- Two of these hold the foot of an arm's lift cylinder down to a steel foot plate.
- Datum: the pivot pin's axis. The pin is 40 mm across and 154 mm long between its head and keeper.
- The cylinder's eye is 112 mm wide and sits between the pair.
- The foot plate is 20 mm thick. Its milled seats lie 40.5 mm below the datum, each 22 mm wide and 214 mm long. It can be reached from below.
- The cylinder's square end cap starts 65 mm above the datum and rocks by about 6°.
- Pull: 28 kN upward at full air pressure, shared by the pair.
- 400 a year.

Each bracket takes 14 kN straight up. A plain upright plate carries that in its own plane, so it is laser-cut from 20 mm S355 and the pin hole is bored. Bearing pressure on the pin is 14,100 / (40 × 20) = 18 MPa.

It is screwed on rather than welded, so the cylinder can be fitted and the pair lined up by the pin before tightening. Two M12 threads enter the foot from below at ±70 mm, 23 mm deep. Each screw pulls 7 kN, about 84 MPa.

The foot is 190 mm long to reach past the screws. It is milled from the bore, which keeps both pin holes at one height. The eye's 38 mm radius leaves 18 mm of metal round the hole and stays 27 mm below the end cap.

The model, in CadQuery:

```python
"""Cylinder bracket, lying flat: y points up from the pin's axis. FOOT_Z, TURRET_Z and RAM_Z are heights from the floor."""

from math import asin, atan2, cos, dist, radians, sin, tan
import cadquery as cq

SPOT_FACE = 0.5
PITCH = {4: 0.7, 5: 0.8, 6: 1, 8: 1.25, 10: 1.5, 12: 1.75, 16: 2}
FOOT_Z, FOOT_T = 1070, 20
TURRET_Z = FOOT_Z + FOOT_T
RAM_Z = 1130
BRACKET_T, BRACKET_L, BRACKET_R, BRACKET_SCREW_X = 20, 190, 38, 70
PIN_D = 40


def belt(circles):
    """The outline of a belt, laid anticlockwise round circles (x, y, radius); a negative radius is a hollow."""
    runs = []
    for (x0, y0, r0), (x1, y1, r1) in zip(circles, circles[1:] + circles[:1]):
        a = atan2(y1 - y0, x1 - x0) - asin((r1 - r0) / dist((x0, y0), (x1, y1)))
        runs.append(((x0 + r0 * sin(a), y0 - r0 * cos(a)), (x1 + r1 * sin(a), y1 - r1 * cos(a))))
    sketch = cq.Workplane("XY").moveTo(*runs[0][0])
    for (start, end), following in zip(runs, runs[1:] + runs[:1]):
        sketch = sketch.lineTo(*end).tangentArcPoint(following[0], relative=False)
    return sketch.close()


def blind_thread(d, depth, point):
    """The drilling for a tapped blind hole, going in along +y from point."""
    core, deep = (d - PITCH[d]) / 2, depth + 3 * PITCH[d]
    return (
        cq.Workplane("XY", origin=point)
        .polyline([(0, 0), (d / 2, 0), (d / 2, depth), (core, depth), (core, deep), (0, deep + core * tan(radians(31)))])
        .close()
        .revolve(360, (0, 0), (0, 1))
    )


foot, end = TURRET_Z - SPOT_FACE - RAM_Z, BRACKET_L / 2 - 4
bracket = (
    belt([(-end, foot + 4, 4), (end, foot + 4, 4), (end, -6, 4), (0, 0, BRACKET_R), (-end, -6, 4)])
    .extrude(BRACKET_T)
    .faces(">Z")
    .workplane(origin=(0, 0, 0))
    .hole(PIN_D)
)
for x in (-BRACKET_SCREW_X, BRACKET_SCREW_X):
    bracket = bracket.cut(blind_thread(12, 23, (x, foot, BRACKET_T / 2)))

result = bracket
```
